A mobile robot needs a seat for its 9 kg battery, which slides in from the rear; 40 are needed a year. Positions are x rearward from midway between the axles, y from the centre plane, z from the floor.

The battery is 290 × 200 × 100, with its front at x -68 and its underside at z 105. Its 8 mm thick socket stands ahead of it, centred at y 0, z 135, with screws at y ±30. A contactor and a fuse box also need a place near the socket, each with two M4 threads 36 apart. Two hold-down straps land at x 10 and 170, y ±120, and a keeper plate closes the rear at x 229.

The chassis walls are 340 apart inside, with M5 holes at x -30 and 170, z 120, and at x 202, z 115. The part must also tie these walls together against 111 N sideways at each rear wheel. Wheel motors below reach z 95, their flanges beside the walls reach z 101.5, and cables must pass.

One piece can be seat, wall tie and electrical bulkhead, so I cut and bend it from 2 mm 5052 aluminium, which takes tight bends.

The floor's underside is at z 103, 8 above the motors and 1.5 above their flanges. Side flanges 28 high lie against both walls and take the M5 screws, so the floor works as the tie.

At the front the sheet turns up to z 195. This bulkhead's rear face is at x -76, which puts the 8 mm socket right against the battery. It has a 42 × 22 opening for the socket, and holes for contactor and fuse on its front, which keeps the heavy leads short.

At the rear the sheet turns down to z 82. The keeper's two screws sit there at z 90, below the seat, so nothing stands in the battery's way.

Twelve clinch nuts give threads that 2 mm sheet can't. Two windows under the battery save mass, and two of 100 × 42 beside it pass cables and air.

The model, in FreeCAD:

```python
"""Battery shelf."""

import FreeCAD as App
import Part
from FreeCAD import Vector
import math

SHEET, BEND = 2, 2  # sheet thickness and inner bend radius
CLEAR = {3: 3.4, 4: 4.5, 5: 5.5, 6: 6.6}
CLINCH_HOLE = {5: 6.4, 6: 8.7}
AXLE_X = 187
WALL = 172
DECK_REAR = 215
FLANGE_H = 28
SHELF_TOP = 105
BULKHEAD_X = -76
STRAP_X = (10, 170)
STRAP_FOOT = 120
BATTERY, BATTERY_X, PAD_T, PAD_SQUEEZE = (290, 200, 100), -68, 10, 3
PLUG_Z, BULKHEAD_Z = 30, 155  # the battery's plug lies 20 below its middle, so that it mates one way up only
KEEPER_X, KEEPER_Z = BATTERY_X + BATTERY[0] + PAD_T - PAD_SQUEEZE, (82, 145)
BEHIND = Vector(1, 0, 0)
RIGHT = Vector(0, 1, 0)
UP = Vector(0, 0, 1)
SIDES = (-1, 1)


def outline(corners):
    """A face within the corners (point, radius), with the corners rounded."""
    points, ends, edges = [c[0] for c in corners], [], []
    for k, (here, radius) in enumerate(corners):
        if not radius:
            ends.append((here, None, here))
            continue
        a = (points[k - 1] - here).normalize()
        b = (points[(k + 1) % len(points)] - here).normalize()
        half = a.getAngle(b) / 2
        run = radius / math.tan(half)
        middle = here + (a + b).normalize() * (radius / math.sin(half) - radius)
        ends.append((here + a * run, middle, here + b * run))
    for before, (start, middle, end) in zip(ends[-1:] + ends, ends):
        if (start - before[2]).Length > 1e-6:
            edges.append(Part.LineSegment(before[2], start).toShape())
        if middle is not None:
            edges.append(Part.Arc(start, middle, end).toShape())
    return Part.Face(Part.Wire(edges))


def oblong(us, vs, radius=0):
    (u0, u1), (v0, v1) = sorted(us), sorted(vs)
    return [(u0, v0, radius), (u1, v0, radius), (u1, v1, radius), (u0, v1, radius)]


def span(size, middle=0):
    return middle - size / 2, middle + size / 2


def upright(points, zs):
    """A plan outline (x, y, radius) between two heights."""
    return outline([(Vector(x, y, zs[0]), r) for x, y, r in points]).extrude(UP * (zs[1] - zs[0]))


def across(points, ys):
    """A side outline (x, z, radius) between two y."""
    return outline([(Vector(x, ys[0], z), r) for x, z, r in points]).extrude(RIGHT * (ys[1] - ys[0]))


def along(points, xs):
    """A front outline (y, z, radius) between two x."""
    return outline([(Vector(xs[0], y, z), r) for y, z, r in points]).extrude(BEHIND * (xs[1] - xs[0]))


def block(xs, ys, zs, radius=0):
    return upright(oblong(xs, ys, radius), zs)


def holes(points, d, way):
    """A cylinder through the sheet from each point."""
    return [Part.makeCylinder(d / 2, SHEET, Vector(*p), way) for p in points]


def cross_member(xs):
    """A channel that ties the tray's walls together just above the wheel motors."""
    outer, half, low = BEND + SHEET, WALL - SHEET, SHELF_TOP - SHEET
    inside, top = half - SHEET, low + FLANGE_H
    return along([
        (-half, top, 0), (-half, low, outer), (half, low, outer), (half, top, 0),
        (inside, top, 0), (inside, SHELF_TOP, BEND), (-inside, SHELF_TOP, BEND), (-inside, top, 0),
    ], xs)


def make_battery_shelf():
    outer, half, low = BEND + SHEET, WALL - SHEET, SHELF_TOP - SHEET
    front, rear = BULKHEAD_X - SHEET, KEEPER_X

    plate = block((front + outer, rear - outer), span(2 * (half - outer)), (low, SHELF_TOP))
    ends = across([
        (front, 195, 0), (front, low, outer), (rear - SHEET, low, BEND), (rear - SHEET, KEEPER_Z[0], 0),
        (rear, KEEPER_Z[0], 0), (rear, SHELF_TOP, outer), (BULKHEAD_X, SHELF_TOP, BEND), (BULKHEAD_X, 195, 0),
    ], span(250))  # bulkhead and rear lip
    shelf = plate.fuse([cross_member((-50, DECK_REAR)), ends]).removeSplitter()

    cuts = []
    for xs in ((-45, 75), (100, 200)):
        cuts.append(block(xs, span(150), (low, SHELF_TOP), 12))
    for side in SIDES:
        cuts.append(block((40, 140), (side * 108, side * 150), (low, SHELF_TOP), 12))  # cable and air ways

    # battery socket, contactor and fuse on the bulkhead
    socket_z = SHELF_TOP + PLUG_Z
    cuts.append(along(oblong(span(42), span(22, socket_z), 2), (front, BULKHEAD_X)))
    socket_holes = [(front, y, socket_z) for y in (-30, 30)]
    unit_holes = [(front, y, BULKHEAD_Z + z) for y in (-80, 80) for z in (-18, 18)]
    cuts += holes(socket_holes + unit_holes, CLEAR[4], BEHIND)

    # clinch nuts
    for side in SIDES:
        shelf_screws = [(x, side * (half - SHEET), SHELF_TOP + 15) for x in (-30, 170)]
        wall_studs = [(15 + AXLE_X, side * (half - SHEET), 115)]  # the standoffs' studs pass the walls; the rear pair, at x 202, turns in this part's nuts
        cuts += holes(shelf_screws + wall_studs, CLINCH_HOLE[5], RIGHT * side)
    strap_screws = [(x, side * STRAP_FOOT, low) for x in STRAP_X for side in SIDES]
    cuts += holes(strap_screws, CLINCH_HOLE[5], UP)
    keeper_screws = [(rear - SHEET, side * 65, KEEPER_Z[0] + 8) for side in SIDES]
    cuts += holes(keeper_screws, CLINCH_HOLE[5], BEHIND)

    return shelf.cut(cuts).removeSplitter()


result = make_battery_shelf()
Part.show(result)
```
